Positions in mm: x forward from the back of the case, y up from its bottom.

- Job: lead one end of a breaker's arc from the fixed contact down to a stack of arc plates, at up to 6 kA.
- Fixed contact: a copper pad with its underside at y 42.8 and its free end at x 18. Its inside bend starts at x 24.4; below that it runs down with its rear face at x 26. The runner is carried by this pad, at the same potential.
- Arc plates: y 25 to 36.5; the front plate's face is at x 23.4. Their side cheeks end at x 24.4.
- Insulating barriers stand 8 mm apart on both sides.
- The arc arrives over the pad's free end and must find no step or gap there.
- Number: 400,000 a year.

The arc should roll off the pad onto one continuous surface. So the strip lies flat under the pad, folds back at the free end and slopes down to the plates.

Mild steel of 0.8 mm stands the arc better than copper and takes a sharp fold. It is blanked, bent and nickel plated, and its 8 mm width fills the space between the barriers.

The flat leg starts at x 24, just short of the pad's bend, and gives nearly 5 mm to braze. The fold has an inside radius of 0.6 mm. Its nose reaches x 17.7, 0.3 mm past the pad.

From there it falls at 31° and passes 0.7 mm above the front plate. The last leg runs down between x 24.8 and 25.6, with 0.4 mm to the cheeks and to the contact. It faces the front plate across a gap of 1.4 mm and ends at y 26.5.

The fold curves away from the pad from x 19.1 on. Brazed only along the flat, the runner would miss the need for no gap at the pad's free end: a groove would stay under the end, 1.1 mm deep and 0.5 mm high at its mouth, and the arc comes to this before the nose. So the brazing also fills the groove across the full 8 mm and slopes smoothly from the pad's lower edge to the nose. This fillet has a section of 0.24 mm², which takes about 2 mm³ of alloy beyond that in the flat joint, laid along the groove as wire before heating. No alloy may stand out at the sides, where the barriers lie.

The model, in CadQuery:

```python
"""Front runner."""

from math import atan2, cos, degrees, radians, sin, tan
import cadquery as cq

PLATE_T = 2
CONTACT = cq.Vector(21, 46)
TIP_T = 1.2
CONTACT_W = 8
CHUTE_LOW = 25
SHEET = 0.8


def bearing(vector):
    return degrees(atan2(vector.y, vector.x))


def bends_of(path):
    """The angle at each corner of a centre line, left turns positive."""
    ways = [bearing(cq.Vector(b) - cq.Vector(a)) for a, b in zip(path, path[1:])]
    return [(b - a + 180) % 360 - 180 for a, b in zip(ways, ways[1:])]


PAD_Y = CONTACT.y - TIP_T - PLATE_T / 2
HORN_Y = PAD_Y - PLATE_T / 2 - SHEET / 2
# Brazed under the pad; the alloy also fills the groove between the pad's free end and the fold
FRONT_RUNNER = [(24, HORN_Y), (15.5, HORN_Y), (25.2, HORN_Y - 9.7 * tan(radians(31))), (25.2, CHUTE_LOW + 1.5)], SHEET, 0.6, CONTACT_W


def make_strip(path, t, r, width):
    """Sheet t thick, bent along a centre line with inner radius r."""
    sides = {1: [], -1: []}
    way = bearing(cq.Vector(path[1]) - cq.Vector(path[0]))
    for (x, y), bend in zip(path, [0, *bends_of(path), 0]):
        angle = radians(way + bend / 2)
        for side, corners in sides.items():
            d = side * t / 2 / cos(radians(bend / 2))
            radius = bend and (r if bend * side > 0 else r + t)
            corners.append((x - d * sin(angle), y + d * cos(angle), radius))
        way += bend
    corners = sides[-1] + sides[1][::-1]

    piece = (
        cq.Workplane("XY")
        .polyline([(x, y) for x, y, _ in corners])
        .close()
        .extrude(width / 2, both=True)
    )
    for x, y, radius in corners:
        if radius:
            piece = piece.edges("|Z").edges(cq.selectors.NearestToPointSelector((x, y, 0))).fillet(radius)
    return piece


result = make_strip(*FRONT_RUNNER)
```
